A clinic cart that carries a robot arm needs its lowest member, 200 a year, to join castors, welded frame and electrical boxes. Measured from the cart's middle, front toward −y, the castors (M12 stems 14 mm long, wheels trailing 25 mm) stand at x ±315, y −286 and 379, with mounting faces 100 mm above the floor; 30 mm square posts are welded on at x ±156, y −60 and 235, and 30 × 20 mm posts at x ±156, y −236; shell brackets take M4 screws at x ±40, y −291 and 330.5, an M5 earth screw sits at (0, 290), and the boxes take M4 screws by the equipment layout, the largest being 130 × 270 mm at (−68, −120). The 103 kg cart may rest on two castors, its body is 352 mm wide, and whatever reaches the castors must pass under a couch with 150 mm free.

The castors stand far outside the body, so the plate is a 352 mm wide body with four legs, all in one piece. The rear legs sweep back to reach their castors. I laser-cut it from 15 mm S235, which welds to the posts and takes the whole 14 mm stem in its thread. Its top is then 115 mm above the floor, clear of the couch.

With the cart on two castors each carries 103 × 9.81 / 2 = 505 N. At a rear leg's root, about 74 mm wide, the bending stress is 505 × 175 / 2,790 = 32 MPa, far below the steel's 235 MPa.

A 94 × 234 mm window lies under the largest box, which covers it. All M4, M5 and M12 threads go right through, so they are drilled and tapped from the open underside and countersunk there. The outline's edges are chamfered 0.5 mm on both sides, since hands and feet meet them.

The part in CadQuery (millimetres):

```python
"""Base plate. Its underside, 100 above the floor, lies on z = 0; x and y run from the cart's middle."""

import math
import cadquery as cq

LEAD_IN = 0.5
PLATE_BREAK = 0.5
FRONT = -322
REAR = 360
SHELL = 3
CASTOR_HEIGHT, CASTORS, BASE_PLATE, BASE_PLATE_AT, LEG = 100, (315, 305), (352, 690, 15), 19, 64  # the legs reach under the couch
LEG_SWEEP = 55  # the rear castors stand so much further back, as the arm does
SHELF_TOP = 460
FLOOR = CASTOR_HEIGHT + BASE_PLATE[2]
BRACKET_HOLES = 80
BRACKET_FOOT = 28
SHEET = 1.5
EARTH_AT = (0, 290)
UNITS = {"Arm supply": ((70, -130), FLOOR, (127, 250, 41)), "Standby supply": ((-68, -120), FLOOR, (130, 270, 140)), "Auxiliary supply": ((-84, 165), FLOOR, (105, 218, 41)),
         "Contactor": ((115, 70), FLOOR, (45, 80, 75)), "Contactor-2": ((68, 70), FLOOR, (45, 80, 75)), "Brake chopper": ((7, 87), FLOOR, (70, 80, 40)), "Arm fuse": ((105, 165), FLOOR, (36, 40, 50)),
         "Relay module": ((35, 200), FLOOR, (60, 80, 30)), "Mains terminal": ((105, 255), FLOOR, (40, 60, 30)),
         "Buffer battery": ((-108, -8), SHELF_TOP, (56, 70, 100)), "Safety relay": ((112, 20), SHELF_TOP, (45, 60, 95)),
         "Controller": ((0, -165), SHELF_TOP, (245, 180, 45)), "Computer": ((0, 15), SHELF_TOP, (150, 110, 45))}
WINDOWS, WINDOW_RIM = ("Standby supply", "Controller", "Computer"), 18  # these boxes cover a window in the plate that they stand on


def unit_screws(name):
    (x, y), _, (wide, long, _) = UNITS[name]
    return [(x + u * math.copysign(wide / 2 - 10, x), y + v * (long / 2 + 7)) for u, v in (((-1, -1), (1, 1), (-1, 1), (1, -1)) if wide > 100 else ((-1, -1), (1, 1)))]


BRACKET_FACES = FRONT + SHELL + 0.1, REAR - SHEET
BRACKET_SCREWS = [(side * BRACKET_HOLES / 2, y) for y in (BRACKET_FACES[0] + BRACKET_FOOT, BRACKET_FACES[1] - BRACKET_FOOT) for side in (1, -1)]
CASTOR_PLACES = [(u * CASTORS[0], BASE_PLATE_AT + v * CASTORS[1] + LEG_SWEEP * (v > 0)) for u in (1, -1) for v in (1, -1)]
FLOOR_SCREWS = BRACKET_SCREWS + [at for name, unit in UNITS.items() if unit[1] == FLOOR for at in unit_screws(name)]


def base_plate_blank():
    """Four legs set the castors so wide that a push of 150 N at the elbow doesn't tip the cart."""
    waist, tip, end = BASE_PLATE[0] / 2, CASTORS[0] + LEG / 2, BASE_PLATE[1] / 2
    inside, back = 2 * CASTORS[1] - end, LEG_SWEEP * (tip - waist) / (CASTORS[0] - waist)
    side = [(tip, -end), (tip, -inside), (waist, -inside), (waist, inside), (tip, inside + back), (tip, end + back), (waist, end)]
    blank = (
        cq.Workplane("XY")
        .polyline([(hand * x, BASE_PLATE_AT + y) for hand in (1, -1) for x, y in side[::hand]])
        .close()
        .extrude(BASE_PLATE[2])
        .edges("|Z and (<X or >X)")
        .fillet(30)
        .edges("|Z")
        .filter(lambda e: abs(e.Center().x) < waist + 1)
        .fillet(20)
    )
    for (x, y), stands_on, (wide, long, _) in (UNITS[name] for name in WINDOWS):
        if stands_on == FLOOR:
            window = (
                cq.Workplane("XY", origin=(x, y, 0))
                .rect(wide - 2 * WINDOW_RIM, long - 2 * WINDOW_RIM)
                .extrude(BASE_PLATE[2])
                .edges("|Z")
                .fillet(10)
            )
            blank = blank.cut(window)
    return blank


piece = base_plate_blank().faces(">Z").edges().chamfer(PLATE_BREAK)

# Threads are plain, at their major diameter.
piece = (
    piece.faces(">Z")
    .workplane(origin=(0, 0, 0))
    .pushPoints(CASTOR_PLACES)
    .cskHole(12, 12 + 2 * LEAD_IN, 90)
    .pushPoints(FLOOR_SCREWS)
    .hole(4)
    .pushPoints([EARTH_AT])
    .hole(5)
)

# the holes are countersunk on the open underside
result = piece.faces("<Z").edges().chamfer(PLATE_BREAK)
```
